The left forearm of a soccer humanoid ends in a socket. The piece that plugs in must look like a hand, carry a light object, and meet the floor when the robot pushes itself up. Nothing in it needs to move.

Datum in mm: centre of the socket's mouth, x outward along the forearm, y toward the thumb side, z toward the palm's open side.

- Socket: 12.5 square, right through the forearm's end wall, which is 6 thick; hollow behind.
- Forearm's end face: y=±12, z=±15.
- Fixing: one 2 × 8 tapping screw from the −z side, at x=−3; its head seats at z=−8.7.
- Reach: at least 35 beyond the socket's mouth.
- Payload: 60 g, 26 from the mouth.
- Worst load: 210 N sideways at the fingertips, in a fall.
- Carpeted floor, indoors.
- Three a year.

A fixed claw in one piece does all of this once the forearm's end wall is thickened as below, and PA12 printed from powder gives its curved fingers without a mould.

A 12 mm square peg, 14 mm long, enters the socket with 0.25 mm of play a side and a 0.4 mm chamfer to start it. Above it, a 16 mm square shoulder bears on the forearm, so pushing up from the floor loads the shoulder and not the screw. The screw bites in a 1.6 mm pilot hole across the peg.

The fingertips end 41 mm from the mouth. A 210 N side blow there makes 8.6 N·m at the peg's root. With 12³ / 6 = 288 mm³, that is 30 MPa, against about 48 for the nylon.

The peg's hold in the socket sets its length. About the middle of a 6 mm peg the same blow makes 9.2 N·m. Over 12 × 6² / 6 = 72 mm³ that presses the socket's walls with 128 MPa, more than twice what the nylon bears, and the shoulder helps little, since only one 2 mm screw keeps the peg down. Over 14 mm, 10.1 N·m on 392 mm³ is 26 MPa. That needs a wall as deep as the peg, so the forearm's designer is asked to thicken the end wall inward from 6 to 14 mm, with the socket right through it; the mouth and the screw stay where they are. In the 6 mm wall the longer peg fits but holds no better, so the hand isn't safe in a fall until the forearm has the thicker one.

The four fingers are one body, 22 mm wide at the palm and narrower at the tips. Grooves 0.8 mm wide mark them and part them only at the ends, which keeps them stiff. A curved thumb stands beside them.

CAD program (build123d, mm):

```python
"""Left hand. A fixed claw: four fingers side by side, and a thumb at the front.

The origin lies on the elbow's axis; the centre of the socket's mouth is at (62, 0, -6.5).
"""

from build123d import *

PILOT_2 = 1.6
LEAD_IN = 0.4
WRIST = 62
WRIST_OFF = -6.5
WRIST_PEG = 12
WRIST_PEG_L = 14  # needs a forearm end wall as thick, to hold in a fall
WRIST_SCREW_X = WRIST - 3


def across(axis, at):
    """The sketch plane square to an axis: its coordinates are (y, z), (x, z) or (x, y)."""
    return {"x": Plane.YZ.offset(at), "y": Plane.XZ.offset(-at), "z": Plane.XY.offset(at)}[axis]


AXES = {"x": Vector(1, 0, 0), "y": Vector(0, 1, 0), "z": Vector(0, 0, 1)}


def outline(corners, plane=Plane.XY):
    """A polygon through (u, v) or (u, v, radius) corners."""
    with BuildSketch(plane) as sketch:
        Polygon(*[c[:2] for c in corners], align=None)
        for u, v, *radius in corners:
            if radius and radius[0]:
                fillet(sketch.vertices().sort_by_distance((u, v, 0))[0], radius[0])
    return sketch.sketch


def box(u0, u1, v0, v1, radius=0):
    return [(u0, v0, radius), (u1, v0, radius), (u1, v1, radius), (u0, v1, radius)]


def pad(axis, start, end, corners, mode=Mode.ADD):
    extrude(outline(corners, across(axis, min(start, end))), abs(end - start), dir=AXES[axis], mode=mode)


def pocket(axis, start, end, corners):
    pad(axis, start, end, corners, Mode.SUBTRACT)


def bosses(axis, start, end, d, spots=((0, 0),), mode=Mode.ADD):
    with BuildSketch(across(axis, min(start, end))) as sketch:
        with Locations(*spots):
            Circle(d / 2)
    extrude(sketch.sketch, abs(end - start), dir=AXES[axis], mode=mode)


def holes(axis, start, end, d, spots=((0, 0),)):
    bosses(axis, start, end, d, spots, Mode.SUBTRACT)


palm, peg, half = WRIST + 3, WRIST_PEG / 2, 11
with BuildPart() as hand:
    pad("y", -half, half, [(palm, -19.5, 1.5), (78, -20, 4), (89, -16.5, 6), (103, -7, 1), (100, -3, 1.5), (89, -9.5, 6), (81, -12, 4), (78, -5, 5), (81, 7, 1.5), (palm, 7, 1.5)])
    for side in (-1, 1):  # the fingers narrow toward their tips
        pocket("z", -22, -2, [(83, side * half), (104, side * (half - 3.5)), (104, side * half)])
    pad("z", -3.5, 4.5, [(69, 5), (79, 4), (84, 11, 4), (94, 12.5, 1.5), (94, 18, 2), (81, 17.5, 6), (69, 10)])  # thumb
    for y in (-4.5, 0, 4.5):  # grooves between the fingers
        pocket("y", y - 0.4, y + 0.4, [(80, -23), (80, -18.2), (88.5, -15.5), (100.5, -7), (98, -2), (105, -2), (105, -23)])
    pocket("z", -21, -18.8, box(68, 76, -7, 7, 1.5))  # back of the hand
    pad("x", WRIST, palm, box(-8, 8, WRIST_OFF - 8, WRIST_OFF + 8, 3))
    pad("x", WRIST - WRIST_PEG_L, WRIST, box(-peg, peg, WRIST_OFF - peg, WRIST_OFF + peg, 1.2))
    chamfer(hand.edges().group_by(Axis.X)[0], LEAD_IN)
    holes("z", WRIST_OFF - peg, WRIST_OFF + 1, PILOT_2, [(WRIST_SCREW_X, 0)])

result = hand.part
```
